When an operator drags a load sideways to swing a jib, the trolley must not scrape along the rail's slot. One piece on each face of the trolley's plate should prevent that.

The plate is 8 mm thick, 160 long, and hangs in the middle of a slot 21.6 mm wide between painted aluminium lips 6 mm thick. Heights count from the lips' underside. The wheels' inner faces are 11 mm from the plate's middle. Other plates lie against it from 13 mm down. M4 screws pass through the plate at ±45 mm from its middle, 6 mm down; heads and nuts are up to 8.1 mm across. The side force reaches about 100 N at walking pace, without grease and in wood dust. 120 a year.

The strip must slide dry on painted aluminium, so it is acetal, laser-cut from 6 mm sheet.

With one on each face the trolley is 8 + 12 = 20 mm thick in a 21.6 mm slot. That leaves 0.8 mm on each side: it runs free, and plastic touches before steel. The faces stand 10 mm from the middle, 1 mm inside the wheels.

It is 17 mm high, from 5 above the lips' underside to 12 below. The upper part works against the lip. The lower part carries the screws, whose heads and nuts end about 2 mm below the rail and so never enter the slot. A 1 mm gap remains to the plates beneath.

At 156 mm it is 2 mm short of the plate at each end, so the steel takes the blows at each end. The long bearing length also keeps the trolley straight. Corners are rounded to 3 mm, and the holes are 4.5 mm.

The part in CadQuery (millimetres):

```python
"""Guide strip."""

import cadquery as cq

TROLLEY_L = 160
GUIDE_T, GUIDE_LOW, GUIDE_HIGH, GUIDE_SCREWS, GUIDE_SCREW_Z = 6, -12, 5, (-45, 45), -6

result = (
    cq.Workplane("XY")
    .center(0, (GUIDE_LOW + GUIDE_HIGH) / 2)
    .rect(TROLLEY_L - 4, GUIDE_HIGH - GUIDE_LOW)
    .extrude(GUIDE_T)
    .edges("|Z")
    .fillet(3)
    .cut(
        cq.Workplane("XY")
        .pushPoints([(x, GUIDE_SCREW_Z) for x in GUIDE_SCREWS])
        .circle(2.25)
        .extrude(GUIDE_T)
    )
)
```
